- Steering axis of a vehicle's front fork; it turns with the fork.
- Heights are from the underside of the fork's top plate, which lies 186 mm above the ground.
- Top plate: 10 mm thick, hole 25.3 mm, welded to this part.
- Two 6005 bearings (25 × 47 × 12) in a fixed housing, at 20 to 32 and 97 to 109 mm, with a spacer tube between their inner rings.
- Steering lever: 8 mm thick, at 110 to 118 mm on a 1 mm shim. Its 25.3 mm hole has two flats 21.2 mm apart.
- Loads: 2 kN upward, up to 80 mm to the side of the axis; 300 N sideways at the ground; 50 N m between lever and fork.
- Lever and inner rings must be held without play, and the clamping must not load the balls.
- A 5 mm cable runs up through the axis.
- 300 a year.

Everything on this axis stacks up in one line, so I turn one stepped pin, 142 mm long, in S355 and clamp the stack from the top. A collar of 31 mm, 10 mm high, sits on the fork's plate. It carries the 2 kN into the lower inner ring and does not touch the outer one.

Above it the 25 mm seat takes both bearings. Two milled flats, 21 mm apart, turn the lever. The seat ends 2 mm below the lever's top face, so the nut presses on the lever and not on the pin.

The thread is M20 × 1.5 with a relief of 17.6 mm. Tightened to 80 N m, the nut pulls about 20 kN. With the 12 mm cable bore, the relief has 130 mm² left: 154 MPa, under half of the steel's yield.

At worst the pin bends by 2,000 × 80 + 300 × 212 = 224 N m at the lower bearing, or 154 MPa. With 53 MPa from the clamping that makes 207 MPa, against a yield of 345 MPa for S355 bar over 16 mm thick.

CAD program (build123d, mm):

```python
"""Kingpin; z = 0 is the ground, and the pin starts at z = 186, the underside of the fork's top plate."""

from build123d import *

SIDES = (-1, 1)  # left, right
STANDING = (Align.CENTER, Align.CENTER, Align.MIN)
B6005 = (25, 47, 12)
EDGE = 0.5  # default chamfer of half_section; this pin has 1
PLATE = 10
FORK_T = 8
CROWN_Z = 186
CROWN_TOP = CROWN_Z + PLATE
HOUSING_Z = 206
HOUSING_TOP = 295
SHIM_T = 1
LEVER_Z = HOUSING_TOP + SHIM_T
KINGPIN_BORE, KINGPIN_COLLAR, KINGPIN_FLATS, KINGPIN_TOP = 12, 31, 21, 328
KINGPIN_THREAD = 20
KINGPIN_RELIEF = (17.6, 4)


def outline(points, radius=0):
    with BuildSketch(mode=Mode.PRIVATE) as sketch:
        with BuildLine():
            Polyline(points, close=True)
        make_face()
        if radius:
            fillet(sketch.vertices(), radius)
    face = sketch.face()
    return face if face.normal_at().Z > 0 else -face


def half_section(*points, edge=EDGE):
    """The section of a round piece through (diameter, z) points, anticlockwise, with its square outside corners chamfered."""
    ring, broken = [Vector(d / 2, z) for d, z in points], []
    for before, corner, after in zip(ring[-1:] + ring, ring, ring[1:] + ring[:1]):
        coming, going = corner - before, after - corner
        if edge and corner.X > 0 and coming.normalized().cross(going.normalized()).Z > 0.999 and min(coming.length, going.length) > 2 * edge:
            broken += [corner - coming.normalized() * edge, corner + going.normalized() * edge]
        else:
            broken.append(corner)
    return Plane.XZ * outline(broken)


seat, shoulder = B6005[0], LEVER_Z + FORK_T - 2
relief_d, relief_w = KINGPIN_RELIEF
with BuildPart() as kingpin:
    revolve(half_section((KINGPIN_BORE, CROWN_Z), (seat, CROWN_Z), (seat, CROWN_TOP), (KINGPIN_COLLAR, CROWN_TOP), (KINGPIN_COLLAR, HOUSING_Z), (seat, HOUSING_Z), (seat, shoulder),
                         (relief_d, shoulder), (relief_d, shoulder + relief_w), (KINGPIN_THREAD, shoulder + relief_w), (KINGPIN_THREAD, KINGPIN_TOP), (KINGPIN_BORE, KINGPIN_TOP), edge=1), Axis.Z)
    with Locations([(0, side * (KINGPIN_FLATS + seat) / 2, HOUSING_TOP) for side in SIDES]):
        Box(seat, seat, FORK_T, align=STANDING, mode=Mode.SUBTRACT)

result = kingpin.part
```
